A sprayer drone's tank, with the battery on top of it, hangs from the landing legs at four points. This part makes one such joint; 1,200 a year.

Take as datum the leg's axis at 262 mm above ground. The leg is a carbon tube, 20 mm outside, whose top leans 16° toward the aircraft's middle. It has a 3.4 mm cross hole on the datum, parallel to the direction of flight. The tank offers a level ledge 6 mm below the datum, with an upright blind M5 thread 30.7 mm inboard. Those threads are moulded in and scatter by 1.5 mm in all.

Tank, liquid and battery come to about 21 kg. A 3 g landing pulls each point down with 155 N. The leg is pushed up through the part during assembly, after the tank has been fitted. Pesticide and washing water reach it.

The part has to join a leaning tube to a level ledge. I mill it from 6061-T6: a collar square to the leg and a tab that leaves it at 16°, so that the tab lies flat on the tank.

The collar is 14 mm high, bored to 20.1 mm with a lead-in for the leg coming up from below. A 1.5 mm slit runs from the bore out through the tab, and an M3 screw across the tab, 18 mm from the leg's axis, closes it. A hole for an M3 cross bolt on the datum fixes height and direction, so the load does not rest on friction against carbon.

The tab is 14 mm wide and 8 thick. At its root 155 N acts 17 mm away: 2.6 N m on 133 mm³, or 20 MPa, with the slit taken off. The tank's hole is 6.6 mm, which gives an M5 screw 1.6 mm of play for the scatter of 1.5. A washer covers it.

CAD program (OpenSCAD, mm):

```openscad
// Tank bracket.

$fn = 96;
eps = 0.01;

CORNER = 3.2;
LEAD_IN = 0.5;
SLIT = 1.5;
CLAMP_PLAY = 0.1;
SKID_X = 230;
SKID_D = 20;
LEG_LEAN = 16;
LEG_D = 20;
COLLAR_R = 13;
SOCKET_FLAT = 12.5;
BRACKET_Z = 262;
BRACKET_H = 14;
TAB_W = 14;
TAB_T = 8;
TAB_END = 38;
TAB_HOLE = 6.6;
BRACKET_PINCH = 18;
LEDGE_Z = 256;
TANK_SCREW_X = 127;
PINCH_D = 3;
CLEAR = 3.4;

function unit(v) = v / norm(v);

// Points of the arc of radius r that rounds corner p between its neighbours a and b.
function rounded(p, a, b, r) =
    let (
        u = unit(a - p),
        v = unit(b - p),
        half = acos(u * v) / 2,
        centre = p + unit(u + v) * r / sin(half),
        start = p + u * r / tan(half) - centre,
        from = atan2(start[1], start[0]),
        sweep = sign(cross(v, u)) * (180 - 2 * half),
        steps = ceil(abs(sweep) / 360 * $fn)
    )
    [for (i = [0 : steps]) centre + r * [cos(from + sweep * i / steps), sin(from + sweep * i / steps)]];

// A face through corners [x, y], or [x, y, radius] where the corner is rounded.
module outline(corners) {
    n = len(corners);
    spots = [for (c = corners) [c[0], c[1]]];
    polygon([
        for (k = [0 : n - 1])
            let (p = spots[k])
            each len(corners[k]) > 2
                ? rounded(p, spots[(k + n - 1) % n], spots[(k + 1) % n], corners[k][2])
                : [p]
    ]);
}

// A disc with a rectangular lug, blended where it leaves the disc.
module collar(radius, length, width, blend = CORNER) {
    offset(r = -blend) offset(delta = blend) {
        circle(radius);
        translate([0, -width / 2]) square([length, width]);
    }
}

module along_y(y0, y1) {
    translate([0, y1, 0]) rotate([90, 0, 0]) linear_extrude(y1 - y0) children();
}

// Clearance through the ear at y1 and a thread through the ear at y0.
module pinch(x, z, y0, y1) {
    translate([x, 0, z]) {
        along_y(0, y1 + eps) circle(d = CLEAR);
        along_y(y0 - eps, eps) circle(d = PINCH_D);
    }
}

// A place given level and plumb, in the leaning frame of a leg (x inward, z up the leg).
function level(inward, up) = [
    inward * cos(LEG_LEAN) - up * sin(LEG_LEAN),
    inward * sin(LEG_LEAN) + up * cos(LEG_LEAN)
];

BRACKET_X = SKID_X - (BRACKET_Z - SKID_D / 2) * tan(LEG_LEAN);
TAB_UNDER = LEDGE_Z - BRACKET_Z;
TAB_PINCH = level(BRACKET_PINCH, TAB_UNDER + TAB_T / 2);

h = BRACKET_H / 2;
top = TAB_UNDER + TAB_T;
knee = (h - top * cos(LEG_LEAN)) / sin(LEG_LEAN);

module bracket_holes() {
    // leg socket, with a lead-in at its lower mouth
    bore_r = (LEG_D + CLAMP_PLAY) / 2;
    translate([0, 0, -h - eps]) {
        cylinder(r = bore_r, h = BRACKET_H + 2 * eps);
        cylinder(r1 = bore_r + LEAD_IN + eps, r2 = bore_r, h = LEAD_IN + eps);
    }

    // tank screw, plumb through the tab
    rotate([0, -LEG_LEAN, 0])
        translate([BRACKET_X - TANK_SCREW_X, 0, TAB_UNDER - eps])
            cylinder(d = TAB_HOLE, h = TAB_T + 2 * eps);

    pinch(TAB_PINCH[0], TAB_PINCH[1], -TAB_W / 2, TAB_W / 2);

    // the cross bolt sets its height and turn on the leg
    along_y(-SOCKET_FLAT - eps, SOCKET_FLAT + eps) circle(d = CLEAR);
}

module bracket() {
    difference() {
        intersection() {
            translate([0, 0, -h - 1]) linear_extrude(h + 21) collar(COLLAR_R, 45, TAB_W);
            along_y(-SOCKET_FLAT, SOCKET_FLAT) outline([
                [-COLLAR_R - 1, -h],
                [COLLAR_R - 1, -h],
                concat(level(15, TAB_UNDER), CORNER),
                concat(level(TAB_END, TAB_UNDER), 1),
                concat(level(TAB_END, top), 1),
                concat(level(knee, top), 6),
                [-COLLAR_R - 1, h]
            ]);
        }
        translate([0, -SLIT / 2, -20]) cube([45, SLIT, 40]);
        bracket_holes();
    }
}

bracket();
```
